- Closes the underside of one end leg of an indoor busway elbow and ties its two side channels together. 1,000 a year.
- Datum: the leg's corner on its centre line; x along the leg, z = 0 on the channels' flanges, +z away from the bars. The outside of the bend is at +y.
- A like-shaped cover joins it square at the corner. The leg ends at x = 390.
- Flanges reach y = ±44. Their 6.2 mm holes are at y = ±35, x = 90, 330 and 367.5, and at (30, 35).
- Hangers grip rims 128 wide at z = 26, with an inward bead 1.5 wide and 3 high.
- A block 121 wide, 45 long and 23 high slides in from the end, level with the rims.
- Sealant from the end must reach under the block and to seal cords at y = ±20, which stop at x = 386.
- In a fault each bolt pulls sideways with up to 3.7 kN.
- The +y edge must look different from the other. Keep 40 mm open between this cover and its opposite, whose flange face is 62 mm away.

Rims, bead and block seat all run the length of the leg, so I extrude the section in 6063-T6 and saw it. It is a tray with 3 mm floor and walls, 23 mm deep. The hanger's bead also keeps the block from lifting.

A 45° cut at the corner lets the next length be welded on, and its sharp outer tip is rounded to 3 mm.

On the flange side, the +y edge has a 9 mm lip and the other edge 2 mm. The difference can be seen from outside, and two 9 mm lips facing each other still leave 44 mm open. Ribs start at y = ±46, 2 mm clear of the flanges.

The seven holes are 6.2 mm, close on an M6, so that the bolts share the sideways pull. They are opened together with the channels'.

A notch 52 mm wide and 4 mm deep in the floor's end uncovers both cord ends and lets sealant in under the block.

CAD program (CadQuery, mm):

```python
"""Bottom near cover."""

import cadquery as cq

OFFSET = 500
LEG = 390  # to the housing's end
WIDTH = 128
HEIGHT = 114
WALL = 3
TRAY = 23  # depth inside the rims
BEAD_OUT, BEAD_HIGH = 1.5, 3  # along the rims, for hanger clamps
ROOT_CHAMFER = 2.5
LEFT_LIP, RIGHT_LIP = 9, 2
LEFT_RIB, RIGHT_RIB = 8, 3
RIB_AT, RIB_TIP, RIB_ROOT = 46, 2.5, 4
PROFILE_R = 0.5
CORNER_R = 3  # outside the elbows
NOTCH_WIDE, NOTCH_DEEP, NOTCH_R = 52, 4, 3  # lets the sealant under the end block and onto the cords' ends
COVER_HIGH = WALL + TRAY
BLOCK_LONG = 45
BLOCK_AT = LEG - BLOCK_LONG / 2
BOLT_HOLE = 6.2  # covers and flanges are drilled together before coating, clamped on a steel dummy of the stack
BOLT_ROW = 35  # both covers have the same pattern
CORNER_BOLT, FIRST_BOLT, END_BOLT = 30, 90, 330
LEG_HOLES = [(CORNER_BOLT, BOLT_ROW)] + [(x, y) for x in (FIRST_BOLT, END_BOLT) for y in (BOLT_ROW, -BOLT_ROW)]
BLOCK_HOLES = [(BLOCK_AT, y) for y in (BOLT_ROW, -BOLT_ROW)]


def cover_outline():
    """The extrusion's corners as (y, z); the deep lip is on the side of +y."""
    edge, rim = WIDTH / 2, WIDTH / 2 - WALL
    bead = rim - BEAD_OUT
    tray = [(edge, COVER_HIGH), (bead, COVER_HIGH), (bead, COVER_HIGH - BEAD_HIGH), (rim, COVER_HIGH - BEAD_HIGH),
            (rim, WALL + ROOT_CHAMFER), (rim - ROOT_CHAMFER, WALL)]
    left = [(RIB_AT, 0), (RIB_AT, -LEFT_RIB), (RIB_AT + RIB_TIP, -LEFT_RIB), (RIB_AT + RIB_ROOT, 0), (rim, 0),
            (rim, BEAD_HIGH - LEFT_LIP), (bead, BEAD_HIGH - LEFT_LIP), (bead, -LEFT_LIP), (edge, -LEFT_LIP)]
    right = [(RIB_AT, 0), (RIB_AT, -RIGHT_RIB), (RIB_AT + RIB_ROOT, -RIGHT_RIB), (RIB_AT + RIB_ROOT, 0), (rim, 0),
             (rim, -RIGHT_LIP), (edge, -RIGHT_LIP)]
    return left + tray + [(-y, z) for y, z in reversed(right + tray)]


def cover_profile():
    corners = cover_outline()
    return cq.Sketch().polygon(corners + corners[:1]).vertices().fillet(PROFILE_R)


def leg_cover():
    """A length of the extrusion, sawn to the plan, rounded at the mitre's tip, drilled and notched."""
    half = WIDTH / 2
    plan = (
        cq.Workplane("XY")
        .polyline([(half, -half), (LEG, -half), (LEG, half), (-half, half)])
        .close()
        .extrude(HEIGHT, both=True)
    )
    tip = (
        cq.Workplane("XY", origin=(-half, half, -LEFT_LIP))
        .rect(2 * CORNER_R, 2 * CORNER_R)
        .extrude(HEIGHT)
        .cut(
            cq.Workplane("XY", origin=(-half + CORNER_R, half - CORNER_R, -LEFT_LIP))
            .circle(CORNER_R)
            .extrude(HEIGHT)
        )
    )
    holes = cq.Workplane("XY").pushPoints(LEG_HOLES + BLOCK_HOLES).circle(BOLT_HOLE / 2).extrude(WALL)
    notch = (
        cq.Workplane("XY", origin=(LEG, 0, 0))
        .box(2 * NOTCH_DEEP, NOTCH_WIDE, WALL, centered=(True, True, False))
        .edges("|Z")
        .fillet(NOTCH_R)
    )
    return (
        cq.Workplane("YZ")
        .placeSketch(cover_profile())
        .extrude(OFFSET, both=True)
        .intersect(plan)
        .cut(tip)
        .cut(holes)
        .cut(notch)
    )


result = leg_cover()
```
